- Job: the middle piece of a robot's two-axis hip, which swings on the body's fork and carries the next joint.
- Datum: centre of the first axis; z outboard along it, x up, y back.
- Body's fork: cheeks 21.2 mm apart, 8.4 mm thick and 20 mm wide along y, running up. Shaft 8 mm, with a washer 14 mm across and 1 mm thick on each side of the hub; swing 15° each way.
- Drive: 534 N on a pivot at y = 60, from a link with a 6.8 mm slot. Its 4 mm pin turns in a bush 5.5 mm across and 6 mm long.
- Second axis: along y, at z = 34. Its hub is 20 mm wide and 20 mm across, 21 mm over washers, with an 8 mm shaft in needle bearings 12 mm across and 8 mm long.
- A 16 mm post rises above that axis, drawn down by an M6 screw with 13 kN and held by a 3 mm spring pin along y at x = 47. A plate on it bears down at x = 52. This drive's moment is 36 N m.
- Stumble: 199 N upward on the foot, at z = 277.
- An angle sensor's bracket sits on the second joint's front face, held by two M2.5 screws at x = 14, z = 28.5 and 39.5.
- One a year, indoors.

The second joint must sit outboard of a cheek that is in the way. Two arms, each 9 × 14 mm, therefore pass round that cheek and run into the two cheeks of the second fork. The window between them is 28 mm wide and leaves 2.5 mm beyond the cheek's outer face. The stumble's 199 N × 267 mm bends their roots to about 90 MPa.

All of it is one block of 7075-T6, milled from solid, since a joint between hub and fork would take the same moments in less room. The hub is 20 mm wide and pressed on its shaft. The lever thins to 6 mm from y = 42 for the link's slot; there 534 N × 18 mm gives 57 MPa.

The fork's bearing seats are reamed in line. Above them a socket 22 mm deep takes the post, and a 6.6 mm hole in its 6 mm floor lets a screw draw the post down.

The model, in FreeCAD:

```python
"""Right middle carrier. Beta is the hip's first axis, alpha its second."""

import math
import FreeCAD as App
import Part
from FreeCAD import Vector

GIMBAL = 34  # from the middle of a beta fork out to the alpha axis
WASHER_T, WASHER_SUNK, END_PLAY = 1, 0.5, 0.1
PLAY = 0.05
LEAD = 0.4
SHAFT_SEAT, WASHER, BEARING_SEAT = 7.96, 14, 11.97
BRACKET_SCREW_X = 14
HUB_R, HUB_W, FORK_W, FORK_THROAT, FORK_ROOT = 10, 20, 38, 24, 30  # throat and root are the two faces of the fork's floor
FORK_GAP = HUB_W + 2 * (WASHER_T - WASHER_SUNK + END_PLAY)
WEB, FORK_SOCKET, FORK_LEAD = 12, 22, 1  # half of WEB is how far the web round the hub reaches inboard of the hub's middle
FORK_END = FORK_ROOT + FORK_SOCKET
TUBE_D = 16
BOSS = 20
BOSS_CORNER = 3.5
PIN_D, FORK_PIN_IN = 3, 5  # spring pins cross each socket this far from its mouth
DRAW_CLEAR = 6.6
WIDE_BLEND = 6.5  # inside corners that the 12 mm cutter leaves
BRACKET_SCREW_Y = 5.5
BUSH_SEAT = 5.5
BUSH_LEAD = 0.3
TONGUE = 6
LEVER_TIP = 5
LEVER = 60
ARM_IN, ARM_OUT, ARM_END, ARM_R, ARM_PLAY, LEVER_THIN = 14, 23, 26, 3.2, 2.5, 18  # the arms of a beta carrier round the fork's cheek
MIDDLE_ARM_TOP = 4
X, Y, Z = Vector(1, 0, 0), Vector(0, 1, 0), Vector(0, 0, 1)


def outline(start, *steps):
    """A face within lines, given by their ends, and short arcs, given as (centre, end)."""
    edges = []
    at = start
    for step in steps + (start,):
        if isinstance(step, tuple):
            centre, end = step
            way = ((at + end) * 0.5 - centre).normalize()
            middle = centre + way * (end - centre).Length
            edges.append(Part.Arc(at, middle, end).toShape())
        else:
            end = step
            edges.append(Part.LineSegment(at, end).toShape())
        at = end
    return Part.Face(Part.Wire(edges))


def hole(part, at, out, d, depth, lead=0, far_lead=0):
    """A hole into the face that looks toward out, with lead-in chamfers."""
    bottom = at - out * depth
    part = part.cut(Part.makeCylinder(d / 2, depth, bottom, out))
    if lead:
        part = part.cut(Part.makeCone(d / 2, d / 2 + lead, lead, at - out * lead, out))
    if far_lead:
        part = part.cut(Part.makeCone(d / 2 + far_lead, d / 2, far_lead, bottom, out))
    return part


def make_arms():
    """Two arms round the beta fork's outer cheek."""
    def p(y, z):
        return Vector(-HUB_R, y, z)

    low = HUB_W / 2
    high = low + (FORK_W - HUB_W) / 2 + ARM_PLAY
    y = ARM_IN - ARM_R
    face = outline(
        p(-ARM_OUT, low),
        p(-y, low),
        (p(-y, low + ARM_R), p(-ARM_IN, low + ARM_R)),
        p(-ARM_IN, high - ARM_R),
        (p(-y, high - ARM_R), p(-y, high)),
        p(y, high),
        (p(y, high - ARM_R), p(ARM_IN, high - ARM_R)),
        p(ARM_IN, low + ARM_R),
        (p(y, low + ARM_R), p(y, low)),
        p(ARM_OUT, low),
        p(ARM_OUT, ARM_END),
        p(-ARM_OUT, ARM_END),
    )
    return face.extrude(X * (HUB_R + MIDDLE_ARM_TOP))


def make_lever():
    """The bar under the arms and the lever as one, with the inside corners rounded."""
    def p(x, y):
        return Vector(x, y, -WEB / 2)

    c = (HUB_R - LEVER_TIP) / LEVER
    s = math.sqrt(1 - c**2)
    left, right, along = Vector(-s, c, 0), Vector(s, c, 0), Vector(c, s, 0)
    hub, tip = p(0, 0), p(0, LEVER)

    # between the bar's side and the hub
    x = MIDDLE_ARM_TOP + WIDE_BLEND
    y = -math.sqrt((HUB_R + WIDE_BLEND) ** 2 - x**2)
    ratio = HUB_R / (HUB_R + WIDE_BLEND)

    # between the bar's corner and the lever
    corner = p(-HUB_R, ARM_OUT)
    away = HUB_R + WIDE_BLEND - corner.dot(left)
    centre = corner + left * away + along * math.sqrt(WIDE_BLEND**2 - away**2)

    face = outline(
        p(-HUB_R, -ARM_OUT),
        p(MIDDLE_ARM_TOP, -ARM_OUT),
        p(MIDDLE_ARM_TOP, y),
        (p(x, y), p(x * ratio, y * ratio)),
        (hub, hub + right * HUB_R),
        tip + right * LEVER_TIP,
        (tip, tip + left * LEVER_TIP),
        centre - left * WIDE_BLEND,
        (centre, corner),
    )
    return face.extrude(Z * ((WEB + HUB_W) / 2))


def make_fork_body():
    """The alpha fork's cheeks, still solid, and the boss for its tube."""
    def p(x, z):
        return Vector(x, -FORK_W / 2, GIMBAL + z)

    cheeks = outline(
        p(-HUB_R, -HUB_R),
        p(FORK_ROOT, -HUB_R),
        p(FORK_ROOT, HUB_R),
        p(0, HUB_R),
        (p(0, 0), p(-HUB_R, 0)),
    ).extrude(Y * FORK_W)
    a, b = BOSS / 2, BOSS / 2 - BOSS_CORNER
    corners = [(a, -b), (a, b), (b, a), (-b, a), (-a, b), (-a, -b), (-b, -a), (b, -a)]
    octagon = outline(*[Vector(FORK_ROOT, y, GIMBAL + z) for y, z in corners])
    return cheeks, octagon.extrude(X * FORK_SOCKET)


def fork_slot(part):
    # the chamfers that lead a hub and its washers in between the cheeks
    half = [(FORK_LEAD - HUB_R, FORK_GAP / 2), (-FORK_LEAD - HUB_R, FORK_GAP / 2 + 2 * FORK_LEAD)]
    points = half + [(x, -y) for x, y in half[::-1]]
    wedge = outline(*[Vector(x, y, GIMBAL - 2 * HUB_R) for x, y in points])
    part = part.cut(wedge.extrude(Z * (4 * HUB_R)))

    high = 2 * GIMBAL - HUB_W - 2 * ARM_R
    part = part.cut(Part.makeBox(FORK_THROAT + HUB_R + 1, FORK_GAP, high, Vector(-HUB_R - 1, -FORK_GAP / 2, GIMBAL - high / 2)))

    # the socket for a tube, and the hole for its spring pin
    mouth = Vector(FORK_END, 0, GIMBAL)
    part = hole(part, mouth, X, TUBE_D + PLAY, FORK_SOCKET, LEAD)
    part = hole(part, mouth - X * FORK_PIN_IN - Y * (BOSS / 2), -Y, PIN_D, BOSS)
    return hole(part, mouth, X, DRAW_CLEAR, FORK_END - FORK_THROAT)


def fork_holes(part):
    """Bearing seats in line through both cheeks, and threads for the potentiometer's bracket."""
    part = hole(part, Vector(0, -FORK_W / 2, GIMBAL), -Y, BEARING_SEAT, FORK_W, LEAD, LEAD)
    for side in (-1, 1):
        at = Vector(BRACKET_SCREW_X, -FORK_W / 2, GIMBAL + side * BRACKET_SCREW_Y)
        part = hole(part, at, -Y, 2.5, (FORK_W - FORK_GAP) / 2)
    return part


def hub_holes(part):
    """The shaft's seat, the thrust washers' recesses and the seat of the lever's bush."""
    part = hole(part, Vector(0, 0, HUB_W / 2 - WASHER_SUNK), Z, SHAFT_SEAT, HUB_W - 2 * WASHER_SUNK, LEAD, LEAD)
    for side in (1, -1):
        part = hole(part, Vector(0, 0, side * HUB_W / 2), Z * side, WASHER + 2 * PLAY, WASHER_SUNK)
    return hole(part, Vector(0, LEVER, TONGUE / 2), Z, BUSH_SEAT, TONGUE, BUSH_LEAD, BUSH_LEAD)


def make_carrier():
    """Beta hub and lever, two arms round the beta fork's outer cheek, and the alpha fork."""
    carrier = make_arms().fuse(make_lever()).removeSplitter()
    # only the hub has its full width on the inner side, where the leg's cylinders pass
    carrier = carrier.fuse(Part.makeCylinder(HUB_R - 0.5, (HUB_W - WEB) / 2, Vector(0, 0, -HUB_W / 2)))
    thick = (HUB_W - TONGUE) / 2
    for z in (TONGUE / 2, -HUB_W / 2):
        carrier = carrier.cut(Part.makeBox(2 * HUB_R, 2 * LEVER_THIN, thick, Vector(-HUB_R, LEVER - LEVER_THIN, z)))
    for body in make_fork_body():
        carrier = carrier.fuse(body).removeSplitter()
    carrier = fork_slot(carrier)
    carrier = fork_holes(carrier)
    carrier = hub_holes(carrier)
    return carrier.removeSplitter()


result = make_carrier()
Part.show(result)
```
